- Covers the three upper fuse jaws of a 690 V switch, keeps hands off them when it is open, and carries three arc chutes.
- Datum: x from midway between upper and lower jaws, z from the mounting plate. Poles at y 0 and ±57.
- Live jaws: x 41.5 to 67, up to z 60.4. Cable terminals at x 87.5; cables leave at x 107.
- Fuse blades, 6 mm thick, swing out about x -85, z 56. A fuse body's corner passes x 38.9 at z 56.
- Base: sills at z 13, walls at y ±89.2 at the rim (z 69) and drafted in to ±88.7 at the sills, catch openings 8 mm wide at x 86, z 17.
- Ribs on the base's walls, 3.2 mm wide: at x 46.5 and 99, in to y ±85.7; at x 59 and 67, beside the signal switches, in to y ±84.2. Keys on the walls, 8 mm wide at x 0, set the shroud lengthwise.
- A clip at x 21.5, 12 mm long and 20 mm across its legs, latches the shroud's floor to the base.
- A lower shroud carries the other half of the floor and partitions, and meets this one at x 0.
- Chutes: x 51 to 81, 34.4 mm wide, on a deck at z 71, with hooks reaching under it. Arc gas leaves them rearward.
- Cover barriers, 2.7 mm thick at y ±29.6, reach down to z 17. A rib on each, at x 75, stands out to y ±32.1 at the deck.
- Removable for wiring; 20,000 a year.

The tight place is the front. The fuse corner passes at x 38.9 and the jaw starts at 41.5, so the hood's face stands at 39.6 and is only 1.2 mm thick. Drafted back, it clears the corner by 1 mm. Elsewhere the skin is 1.8 mm.

It is moulded in flame-retardant glass-filled PA6, open below so that the core draws straight out. Blade slots are 8 mm wide and open to 11.5 mm near the top, too narrow for a hand. Partitions rise between the poles, with slots beside them for the cover's barriers.

Behind each chute stands a wall braced by two gussets. Four slots, 4.5 mm wide, let the arc gas through it. Holes in the deck take the chutes' hooks.

Tongues cut free by slits carry 1 mm barbs, whose backs slope so that the shroud can be prised off. At the cable end, strips thinned to 1 mm break out to suit the cables.

The part in CadQuery (millimetres):

```python
"""Upper shroud."""

import cadquery as cq
from math import radians, tan

DRAFT, PLAY = 0.5, 0.2
PITCH = 57
POLES = (-PITCH, 0, PITCH)
WIDTH = 184
UPPER_END = 107
INSIDE = 89.2
WALL_RIBS = (46.5, 99)
RIB = 2
PARTITION_Y = 27.4
PARTITION = 2.2
PARTITION_TOP = 81
KEY = 8
SNAP_X, SNAP_WIDE, SNAP_Z, SNAP_ROOT, BARB = (86, -106), 7, 17, 35, 0.8
SKIN, SEAM, SHROUD_Z, FLOOR, SHROUD_Y = 1.8, 0.4, 13, 15, 88.5
HOOD_X = 39.6
HOOD_FACE = 1.2
STEP_X, STEP_Z, DECK, SWITCH_BAY = 50, 65, 71, (54, 73)
UPPER_PARTITION = 59
FIN_SLOT_Y = 33
UPPER_SLOT = 103
BLADE_SLOT = 8
BLADE_SLOT_Z = 40
MOUTH = 11.5
MOUTH_Z = 62
LEAD_IN = 1.4
SLIT = 3
BLANK_SLITS, BLANK_TOP, BLANK_THICK = (-18, -6, 6, 18), 47, 1
CLIP_X = 21.5
CLIP_LONG = 12
CLIP_WIDE = 26
CLIP_Y = 10
CHUTE = (51, 81)
CHUTE_WIDE = 34
CHUTE_TOP = 90
BAND_X = 71.5
GUSSET_END = 94
ARC_NOTCH = (69.5, 75)
EXHAUSTS, EXHAUST_WIDE = (-10.5, -3.5, 3.5, 10.5), 4.5


def both(y, about=(0,)):
    return [middle + side * y for middle in about for side in (-1, 1)]


def span(middle, length):
    return middle - length / 2, middle + length / 2


def lean(height, angle=DRAFT):
    return height * tan(radians(angle))


def pad(x, ys, wide, z, draft=DRAFT):
    """A drafted rectangular pad or pocket at each of ys, narrowing on the way from height z[0] to z[1]."""
    solid = (
        cq.Workplane("XY", origin=(0, 0, z[0]))
        .pushPoints([(sum(x) / 2, y) for y in ys])
        .rect(abs(x[1] - x[0]), wide)
        .extrude(abs(z[1] - z[0]), taper=draft)
    )
    return solid if z[1] > z[0] else solid.mirror("XY", (0, 0, z[0]))


def across(points, ys, wide):
    """An outline in x and z, extruded across the poles at each of ys."""
    solids = cq.Workplane("XY")
    for y in ys:
        solids = solids.union(
            cq.Workplane("XZ", origin=(0, y, 0)).polyline(points).close().extrude(wide / 2, both=True)
        )
    return solids


def along(points, x, long):
    """An outline in y and z and its mirror image, extruded lengthwise at x."""
    return (
        cq.Workplane("YZ", origin=(x, 0, 0))
        .polyline(points)
        .close()
        .extrude(long / 2, both=True)
        .mirror("XZ", union=True)
    )


def tapered(x, wide, z):
    """A trapezoid that is wide across at z[0] and grows toward z[1]."""
    far = wide / 2 + lean(abs(z[1] - z[0]))
    return [(x - wide / 2, z[0]), (x + wide / 2, z[0]), (x + far, z[1]), (x - far, z[1])]


def upper_form(inset):
    """The upper shroud's hood; with an inset, the room under it."""
    front, end, wide = HOOD_X + min(inset, HOOD_FACE), UPPER_END - inset, 2 * (SHROUD_Y - inset)
    form = pad((front, end), [0], wide, (SHROUD_Z, DECK - inset))
    form = form.cut(pad((0, STEP_X + inset), [0], WIDTH, (DECK, STEP_Z - inset)))
    for x in WALL_RIBS:
        form = form.cut(pad(span(x, 4.4 + 2 * inset), both(SHROUD_Y), 7 + 2 * inset, (DECK, SHROUD_Z)))
    bay = (SWITCH_BAY[0] - inset, SWITCH_BAY[1] + inset)
    return form.cut(pad(bay, both(SHROUD_Y), 10 + 2 * inset, (DECK, SHROUD_Z)))


def shroud_slits(end, snap_x):
    """Slits round the snap tongues and the cable entries' strips, which are thinned to break off at a step"""
    slits = pad((end - 2 * SKIN, end - BLANK_THICK), POLES, 2 * BLANK_SLITS[-1], (SHROUD_Z, BLANK_TOP))
    for y in (pole + slit for pole in POLES for slit in BLANK_SLITS if pole + slit > 0):
        slits = slits.union(along(tapered(y, SLIT, (BLANK_TOP, SHROUD_Z)), end, 8))
    for x in both(SNAP_WIDE / 2 + 0.9, [snap_x]):
        slits = slits.union(across(tapered(x, 1.2, (SNAP_ROOT, SHROUD_Z)), both(SHROUD_Y), 6))
    return slits


def shroud(form, end, partition_end, slot_end, deck, snap_x):
    """What both shrouds share: hood, half the floor, half of each partition and the snaps."""
    # The cover's barriers sink into slots beside the partitions
    part = form(0).cut(
        pad((HOOD_X - 2, slot_end), both((PARTITION_Y + FIN_SLOT_Y) / 2), FIN_SLOT_Y - PARTITION_Y, (DECK + 1, FLOOR))
    )
    above_deck = [
        (partition_end, deck),
        (partition_end - 0.2, PARTITION_TOP - 2),
        (partition_end - 2, PARTITION_TOP),
        (end, PARTITION_TOP),
        (end, deck),
    ]
    partitions = pad((SEAM, slot_end + 1), both(PARTITION_Y), PARTITION, (FLOOR, PARTITION_TOP)).cut(
        across(above_deck, [0], WIDTH)
    )
    part = (
        part.union(partitions)
        .union(pad((SEAM, HOOD_X + 1), [0], 2 * SHROUD_Y, (SHROUD_Z, FLOOR), draft=0))
        .cut(pad(span(0, KEY), both(INSIDE - 1), 5, (FLOOR, SHROUD_Z)))
        .cut(form(SKIN))
        .cut(shroud_slits(end, snap_x))
    )
    # The barbs' backs slope at 30 degrees, so that the shroud can be prised off for wiring
    tip = SHROUD_Y + PLAY + BARB
    barb = [
        (SHROUD_Y - 1, SHROUD_Z),
        (SHROUD_Y, SHROUD_Z),
        (tip, SNAP_Z - 1.2),
        (tip, SNAP_Z - 0.5),
        (tip - 2, SNAP_Z - 0.5 + lean(2, 30)),
    ]
    part = part.union(along(barb, snap_x, SNAP_WIDE))
    # The clip's hole, with slits for a screwdriver to lift it
    part = part.cut(pad(span(CLIP_X, CLIP_LONG + 2 * PLAY), [0], 2 * (CLIP_Y + 1), (FLOOR, SHROUD_Z)))
    for x in both(CLIP_LONG / 2 + PLAY - 0.75, [CLIP_X]):
        part = part.cut(pad(span(x, 1.5), [0], CLIP_WIDE + 11, (FLOOR, SHROUD_Z)))
    return part


def upper_openings():
    """Mouths for the blades, a lead-in for the fuses, holes for the chutes' hooks, and seats for a terminal cover in the deck's edge."""
    openings = pad((HOOD_X - 2, ARC_NOTCH[0] + 1), POLES, MOUTH, (DECK + 1, MOUTH_Z)).union(
        pad((HOOD_X - 2, STEP_X), POLES, BLADE_SLOT, (MOUTH_Z, BLADE_SLOT_Z))
    )
    edge = HOOD_X + lean(STEP_Z - SHROUD_Z)
    lead_in = [(edge - 1, STEP_Z - 2 * LEAD_IN), (edge + 1, STEP_Z), (edge - 1, STEP_Z)]
    for ys, wide in (([0], 2 * PARTITION_Y - PARTITION), (both(FIN_SLOT_Y + PITCH / 2 - 1), PITCH)):
        openings = openings.union(across(lead_in, ys, wide))
    return (
        openings
        .union(pad((BAND_X - PLAY, CHUTE[1] + PLAY), both(CHUTE_WIDE / 2 + 1.2, POLES), 2.8, (DECK, DECK - SKIN - 0.5)))
        .union(pad((UPPER_END - 4.5, UPPER_END + 1), both(PITCH), 2.5, (DECK + 1, DECK - SKIN - 0.5)))
        .union(pad(span(UPPER_END - 3.5, SKIN), both(PITCH + 4), SKIN, (DECK + 1, DECK - SKIN - 0.5)))
    )


back = CHUTE[1] + PLAY
# Behind each arc chute stands a wall with two rounded gussets
gusset_cut = (
    cq.Workplane("XZ")
    .moveTo(back + 1, CHUTE_TOP)
    .threePointArc((GUSSET_END - 3.5, DECK + 11.5), (GUSSET_END, DECK))
    .lineTo(UPPER_END, DECK)
    .lineTo(UPPER_END, CHUTE_TOP)
    .close()
    .extrude(WIDTH, both=True)
)
upper = (
    pad((back, GUSSET_END + 1), POLES, CHUTE_WIDE + 1, (DECK, CHUTE_TOP))
    .cut(pad((back + RIB, UPPER_END), POLES, CHUTE_WIDE - 2.6, (CHUTE_TOP, DECK)))
    .cut(gusset_cut)
)
# Arc gas leaves through slots in that wall, along the deck and behind the cover's wall that shields the hand
upper = upper.cut(
    pad((CHUTE[1], GUSSET_END), POLES, CHUTE_WIDE - 2.6, (CHUTE_TOP, CHUTE_TOP - SKIN - PLAY))
).cut(
    pad((CHUTE[1], GUSSET_END), [pole + y for pole in POLES for y in EXHAUSTS], EXHAUST_WIDE, (CHUTE_TOP, DECK))
)
upper = upper.union(shroud(upper_form, UPPER_END, UPPER_PARTITION, UPPER_SLOT, DECK, SNAP_X[0]))
upper = upper.cut(upper_openings())
upper = upper.union(pad(span(WALL_RIBS[1], SKIN), [PITCH], 13, (DECK, DECK + 6)))  # a plain tab behind the far chute

result = upper
```
